The palm is the body of a robot's left hand. Datum: the wrist's centre, x to the back of the hand, y toward the little finger, z up.

- Wrist plate: on top at z = −21, holes for 2.9 mm screws at x ±6, y ±12.
- Four finger servos, 12 × 15 × 48: centred at x = 5, y = ±9.25 and ±27.75, z −97 to −49.
- Knuckle block: meets the palm at z = −88; its tenon fills x −12.5 to −4, y ±24, up to z = −66. A full grip loads it with 720 N along z.
- Thumb: 4 mm shaft along z at x −6, y −24; hub from z −48.5 to −40, swinging 90 degrees at the front.
- Thumb servo: x −13 to 1, y −31 to 9, z −38 to −29.
- Back cover: from x = 14, 2.2 mm screws at y 28, z −33 and y −10, z −43.
- Cables: the hand's, 3.2 mm, comes down from above at x 9, y 22; the thumb's lead, 2.5 mm, at x 12.6, y −26. Both run, like the servos' leads, to a controller in the back cover.

The thumb servo goes in from the back, the finger servos from below with the knuckle block. 200 a year.

Pockets open to the back, a socket opens downward and the thumb's slot opens to the front. A mould would need slides, so at 200 a year I print it in PA12.

The finger servos lie in pockets 15.2 mm wide, with 3.3 mm webs between them. Each pocket is 0.5 mm too long, and a small round rib fills that room. It yields if the print comes out short, so the servo is always held.

The tenon's socket has 0.4 mm of room at its sides and inner face. Four 2.9 mm screws cross it. Only their points reach the inner wall, so I count on the 2.5 mm outer one alone: 720 / (4 × 2.9 × 2.5) = 25 MPa, about half of what the nylon bears.

The thumb's slot is 9.4 mm high for the 8.5 mm hub. Only 1.7 mm is left between it and the thumb servo, and 1.3 mm round the shaft, where the servo's hub needs room to turn. A rounded pad forms the heel of the hand.

The model, in FreeCAD:

```python
"""Left palm."""

import math
import FreeCAD as App
import Part
from FreeCAD import Vector

FAR = 600  # a cut that runs right through
TAPPING = {2.2: 1.7, 2.9: 2.3}
PALM_TOP = -21
PALM_CABLE_WAY, THUMB_LEAD_WAY = (9, 22), (12.6, -26)
PALM_SCREWS = [(x, y) for x in (-6, 6) for y in (-12, 12)]
PALM_ROWS = ((-101, -15, 15, -40, 40, 6), (-88, -17, 20, -41, 41, 6), (-62, -17, 22, -39, 41, 5), (-38, -16, 23, -36, 39, 4.5), (PALM_TOP, -15, 23, -35, 33, 4))
HEEL_ROWS = ((-72, -19, -8, -2, 20, 2.4, 9), (-60, -27, -6, -8, 27, 2.6, 9), (-44, -32, -6, -9, 28, 2.6, 9), (-31, -28, -6, -8, 26, 2.6, 9), (-23, -18, -8, -3, 20, 2.4, 9))
NYLON_ROOM = 0.4  # to a printed face that must stay clear
CRUSH_RIB = 1.2  # a round rib spans that room to a servo, and yields if the room comes out short
PALM_BACK, PALM_END = 14, -88  # where the pale back and the knuckle block start
KNUCKLE_X, KNUCKLE_Z, FINGER_PITCH = -2, -113, 18.5
SERVO_THICK, SERVO_WIDE, SERVO_LONG, SERVO_GAP, SERVO_LEVER = 12, 15, 48, 16, 7
THUMB_AXIS = (-6, -24)
THUMB_HUB = (-48.5, -40)
SWING_HALF, SWING_LONG, SWING_BOTTOM, SWING_TOP, SWING_HUB = 7, 40, -38, -29, 9
BACK_SCREWS = ((28, -33), (-10, -43))
TENON_X, TENON_HALF, TENON_TOP = (-12.5, -4), 24, -66  # of the knuckle block, in the palm
TENON_SCREWS = [Vector(-15, y, -80) for y in (-FINGER_PITCH, -6, 6, FINGER_PITCH)]
DOWN = Vector(0, 0, -1)


def polar(radius, angle):
    return radius * math.cos(math.radians(angle)), radius * math.sin(math.radians(angle))


def slab(x0, x1, y0, y1, z0, z1):
    """A box between these limits."""
    return Part.makeBox(x1 - x0, y1 - y0, z1 - z0, Vector(x0, y0, z0))


def drill(seat, diameter, depth, way=DOWN):
    return Part.makeCylinder(diameter / 2, depth, seat, way)


def spline(points, start, end):
    """A cubic spline through points at even parameters, with the given derivatives at its ends."""
    first, last = points[0] + start * (1 / 3), points[-1] - end * (1 / 3)
    poles = [p * 6 for p in points[1:-1]]
    poles[0] = poles[0] - first * 1.5
    poles[-1] = poles[-1] - last * 1.5
    count = len(poles)
    pivots = [3.5] + [4.0] * (count - 2) + [3.5]
    for i in range(1, count):
        poles[i] = poles[i] - poles[i - 1] * (1 / pivots[i - 1])
        pivots[i] -= 1 / pivots[i - 1]
    poles[-1] = poles[-1] * (1 / pivots[-1])
    for i in reversed(range(count - 1)):
        poles[i] = (poles[i] - poles[i + 1]) * (1 / pivots[i])
    curve = Part.BSplineCurve()
    curve.buildFromPolesMultsKnots(
        [points[0], first, *poles, last, points[-1]],
        [4] + [1] * count + [4],
        [float(k) for k in range(len(points))],
        False,
        3,
    )
    return curve.toShape()


def section(z, x0, x1, y0, y1, power, mid):
    """The outline across Z at z, widest at mid. power: 2 is an ellipse, 3 full, 6 nearly square."""
    edges = []
    for high in (y1 - mid, y0 - mid):
        points = []
        for k in range(13):
            c, s = (round(v, 12) for v in polar(1, k * 15))
            reach = (abs(c) ** power + s**power) ** (-1 / power)
            points.append(Vector((x0 + x1) / 2 + (x1 - x0) / 2 * reach * c, mid + high * reach * s, z))
        tangent = Vector(0, high * math.pi / 12, 0)
        edges.append(spline(points, tangent, tangent * -1))
    return Part.Wire(edges)


def even(rows, count=22):
    """Rows at even steps, on curves that pass through the given ones and never overshoot them."""
    steps = [math.hypot(b[0] - a[0], 2 * max(abs(v - u) for u, v in zip(a[1:5], b[1:5]))) for a, b in zip(rows, rows[1:])]
    rates = [[(v - u) / h for u, v in zip(a, b)] for a, b, h in zip(rows, rows[1:], steps)]
    slopes = [rates[0], *([2 * p * q / (p + q) if p * q > 0 else 0 for p, q in zip(a, b)] for a, b in zip(rates, rates[1:])), rates[-1]]
    out = []
    for i in range(count):
        s, k = i * sum(steps) / (count - 1), 0
        while k < len(steps) - 1 and s > steps[k]:
            s, k = s - steps[k], k + 1
        t, h = s / steps[k], steps[k]
        out.append([(1 + 2 * t) * (1 - t) ** 2 * a + t * (1 - t) ** 2 * h * p + t * t * (3 - 2 * t) * b + t * t * (t - 1) * h * q
                    for a, b, p, q in zip(rows[k], rows[k + 1], slopes[k], slopes[k + 1])])
    return out


def skin(rows):
    """A smooth solid through rows (along, from, to, from, to, fullness, widest line)."""
    rows = even([(*r, 0)[:7] for r in rows])
    return Part.makeLoft([section(*row) for row in rows], True, False, False, 8)


def make_palm():
    x, y = THUMB_AXIS
    palm = skin(PALM_ROWS).fuse(skin(HEEL_ROWS))
    palm = palm.common(slab(-FAR, PALM_BACK, -FAR, FAR, PALM_END, FAR)).removeSplitter()

    for k in range(4):
        middle = (k - 1.5) * FINGER_PITCH
        lever = KNUCKLE_X + SERVO_LEVER
        start = KNUCKLE_Z + SERVO_GAP
        end = start + SERVO_LONG
        # the back is open, and the servo lies on the floor
        palm = palm.cut(slab(lever - SERVO_THICK / 2, lever + SERVO_THICK / 2 + 5.1,
                             middle - SERVO_WIDE / 2 - 0.1, middle + SERVO_WIDE / 2 + 0.1,
                             start, end + 0.1 + NYLON_ROOM))
        rib = Vector(lever - CRUSH_RIB / 2, middle - 5, end + CRUSH_RIB / 2)
        palm = palm.fuse(drill(rib, CRUSH_RIB, 10, Vector(0, 1, 0))).removeSplitter()

    swing = slab(x - SWING_HALF, 40, y - SWING_HALF - 0.1, y - SWING_HALF + SWING_LONG + 0.1, SWING_BOTTOM, SWING_TOP + 0.3)
    swing = swing.makeFillet(5, [e for e in swing.Edges if e.BoundBox.ZLength > 1])

    cuts = [
        swing,
        drill(Vector(x, y, SWING_BOTTOM), SWING_HUB + 2, NYLON_ROOM),  # the servo's hub turns clear of the floor
        slab(-FAR, x + 8.5, -FAR, y + 12, THUMB_HUB[0] - 0.6, THUMB_HUB[1] + 0.3),  # the thumb swings here
        slab(6, FAR, -30, 32, -49, -46),  # for the servos' leads
        slab(9.5, FAR, 2, 24.5, -47, SWING_BOTTOM + 1),
        slab(11, FAR, THUMB_LEAD_WAY[1] - 1.5, THUMB_LEAD_WAY[1] + 1.5, -47, PALM_TOP),
        drill(Vector(*PALM_CABLE_WAY, PALM_TOP), 6, 26),
        drill(Vector(x, y, PALM_TOP), 4.2, 36),
    ]
    cuts += [drill(Vector(u, v, PALM_TOP), TAPPING[2.9], 8) for u, v in PALM_SCREWS]
    cuts += [drill(Vector(PALM_BACK, u, v), TAPPING[2.2], 8.5, Vector(-1, 0, 0)) for u, v in BACK_SCREWS]
    cuts.append(slab(TENON_X[0], TENON_X[1] + NYLON_ROOM, -TENON_HALF - NYLON_ROOM, TENON_HALF + NYLON_ROOM, PALM_END, TENON_TOP + 0.3))
    cuts += [drill(seat, TAPPING[2.9], 14.5, Vector(1, 0, 0)) for seat in TENON_SCREWS]
    cuts += [drill(seat - Vector(5, 0, 0), 6.2, 5, Vector(1, 0, 0)) for seat in TENON_SCREWS]
    for tool in cuts:
        palm = palm.cut(tool)
    return palm.removeSplitter()


result = make_palm()
Part.show(result)
```
